- One of two folding blades on a drone rotor that turns anticlockwise, seen from the side its thrust points to.
- Datum: the rotor axis. The blade pivots 38 out, on a post through two brass bushes pressed in from either face: 12.04 outside, 3.8 deep, with flanges 16 across and 1 thick.
- The hub leaves 8 of height between those flanges and a 15.5 radius around the pivot.
- To stow, the blade folds 93° to either side. Its neck must then pass the hub's middle block, which is 24 wide and ends 14 inward of the pivot, with corners rounded to 3 and the end between them hollowed to that 15.5 radius.
- The next rotor's axis is 849 away, with equal blades; keep the tips at least 50 apart.
- Hover: 31 N per rotor at 2,330 rpm from 1.25 N·m. Peak: about 70 N at 3,600 rpm.
- Rain, sun and damp storage.
- 800 a year, matched in pairs by weight moment.

At 800 a year of one twisted shape, a mould pays and gives blades alike enough to pair. PA6 with 30% glass is stiff and tough, but loses strength when damp, so the root is stout.

The tip is at 392, which leaves 65 between neighbours. Pitch falls from 20° near the root to 6° at the tip, about 10.5 inches of advance per turn over the outer half. The chord peaks at 54 mm, which is 52 in plan, and thickness tapers from 6 to 2.

The eye is 30 across and 8 thick. Beside its 12 mm hole it has about 119 mm², so an estimated 1,560 N of pull makes 13 MPa on average and, with the bending from lift, perhaps 50 at the hole's edge. Moist material breaks near 100; a spin test must confirm it.

For moulding, the eye has 2° of draft and 2 mm edges. A round groove in each face thins its mass, outside the bush flanges. The gate is trimmed at a small flat on the eye's back. The hole is reamed for the bushes.

The part in CadQuery (millimetres):

```python
"""Anticlockwise blade. The origin is on the pivot, 38 out from the rotor axis, at half the eye's thickness; x points to the tip and z the way of the thrust."""

import math
import cadquery as cq

BLADE_PIVOT = 38
BLADE_ROWS = [(38, 14, 14, 6, 0, 0), (45, 13, 13, 6, 0, 0), (53, 12, 12, 6, 0, 0), (62, 12, 12, 6, 4, 0.2), (73, 12, 15, 5.9, 12, 0.5),
              (87, 13, 21, 5.8, 18, 0.8), (104, 15, 28, 5.1, 20, 1), (126, 16, 33, 4.6, 18, 1), (153, 17, 35, 4.4, 15.5, 1),
              (186, 17, 34, 4.3, 13, 1), (224, 17, 31, 4, 11, 1), (264, 16, 26, 3.7, 9, 1), (302, 15, 21, 3.3, 8, 1),
              (334, 13, 16, 2.9, 7.5, 1), (358, 12, 12, 2.6, 7, 1), (374, 11, 10, 2.4, 6.5, 1), (385, 9, 8, 2.2, 6.5, 1), (392, 6, 5, 2, 6, 1)]
BLADE_CAMBER = 0.035
ROOT_D = 30
ROOT_T = 8
ROOT_HOLE = 12
ROOT_EDGE = 2
ROOT_DRAFT = 2
ROOT_GROOVE_R, ROOT_GROOVE_W, GATE_FLAT = 10.5, 3.6, 0.2  # a round groove in each face cores the eye, and the gate is cut off at a flat on its back


def blade_skin(row, hand, side):
    """The back (side 1) or the face (side -1) of one blade section, from leading to trailing edge; hand 1 turns clockwise."""
    radius, lead, trail, thick, angle, foil = row
    chord, points = lead + trail, []
    for k in range(13):
        turn = math.pi * k / 12
        along, full = (1 - math.cos(turn)) / 2, abs(math.sin(turn)) if 0 < k < 12 else 0
        half = thick / 2 * ((1 - foil) * full ** 0.7 + foil * full ** (1 - 0.4 * along) * (1 + 0.35 * math.cos(turn)) / 1.07)
        y = along * chord - lead
        middle = foil * BLADE_CAMBER * chord * (4 * along * (1 - along) - 0.8) - y * math.tan(math.radians(angle))
        points.append(cq.Vector(radius - BLADE_PIVOT, hand * y, middle + side * half))
    ways = [cq.Vector(0, 0, side * (points[1] - points[0]).Length), cq.Vector(0, 0, -side * thick / 7)]
    return cq.Edge.makeSpline(points, tangents=ways, parameters=list(range(13)), scale=False)


def blade_root():
    """The eye that the blade folds on."""
    top = ROOT_D / 2 - ROOT_T / 2 * math.tan(math.radians(ROOT_DRAFT))
    gate = cq.Workplane("YZ", origin=(GATE_FLAT - ROOT_D / 2, 0, 0)).rect(2 * ROOT_D, 2 * ROOT_T).extrude(-ROOT_D)
    return (
        cq.Workplane("XZ")
        .polyline([(0, ROOT_T / 2), (-top, ROOT_T / 2), (-ROOT_D / 2, 0), (-top, -ROOT_T / 2), (0, -ROOT_T / 2)])
        .close()
        .revolve(360, (0, 0, 0), (0, 1, 0))
        .faces("|Z")
        .edges("%CIRCLE")
        .fillet(ROOT_EDGE)
        .cut(gate)
    )


def blade_grooves():
    return (
        cq.Workplane("XZ")
        .pushPoints([(ROOT_GROOVE_R, ROOT_T / 2), (ROOT_GROOVE_R, -ROOT_T / 2)])
        .circle(ROOT_GROOVE_W / 2)
        .revolve(360, (0, 0, 0), (0, 1, 0))
    )


hand = -1

sections = [cq.Wire.assembleEdges([blade_skin(row, hand, 1), blade_skin(row, hand, -1)]) for row in BLADE_ROWS]

result = (
    cq.Workplane(obj=cq.Solid.makeLoft(sections))
    .union(blade_root())
    .cut(blade_grooves())
    .cut(cq.Workplane("XY").circle(ROOT_HOLE / 2).extrude(ROOT_T, both=True))
)
```
